- Job: keep a ball bearing's inner ring 2 mm away from the part beside it, on the hollow axle of an exoskeleton joint.
- Datum: the bearing's side face, on the axle's axis.
- Axle: 17 mm journal. The ring slides on by hand.
- Bearing at 0 mm: inner ring 17 to 19.9 mm in diameter. Seal and outer ring must not be touched.
- At 2 mm: the flat face of a link or a cam. Its hole is up to about 17.2 mm across the flats, so it needs support outside them.
- A fixed lip with a 24 mm bore surrounds the first millimetre in one of the two positions.
- Load: axial clamping by an M5 screw, taken as 3 kN. The ring turns with the axle.
- 800 a year.

The two faces want different diameters, so the ring is stepped. Towards the bearing it is 19.5 mm across, which stays inside the 19.9 mm inner ring and off the seal. Halfway along its 2 mm it widens to 22 mm, to give the link or cam a broader seat outside the flats of its hole. The wide half begins where the 24 mm lip ends, and the narrow half clears the lip by 2.25 mm all round.

The bore is 17.1 mm, so the ring slips over the journal. The narrow face has π/4 × (19.5² − 17.1²) = 69 mm², and 3 kN press on it with 43 MPa. Aluminium 6061-T6 bears that easily.

All surfaces are round, so the ring is turned, drilled, reamed and parted from bar, then tumbled to remove burrs.

The part in OpenSCAD (millimetres):

```openscad
// Spacer ring. Bears on a bearing's inner ring only.

$fn = 96;

BEARING_D = 17;
SHOULDER_D = 19.5;
RING_D = 22;
RING_T = 2;

r = BEARING_D / 2 + 0.05;

// A body of revolution about Z from [radius, z] corners.
module turned(points) {
    rotate_extrude()
        polygon(points);
}

turned([
    [r, 0],
    [SHOULDER_D / 2, 0],
    [SHOULDER_D / 2, RING_T / 2],
    [RING_D / 2, RING_T / 2],
    [RING_D / 2, RING_T],
    [r, RING_T]
]);
```
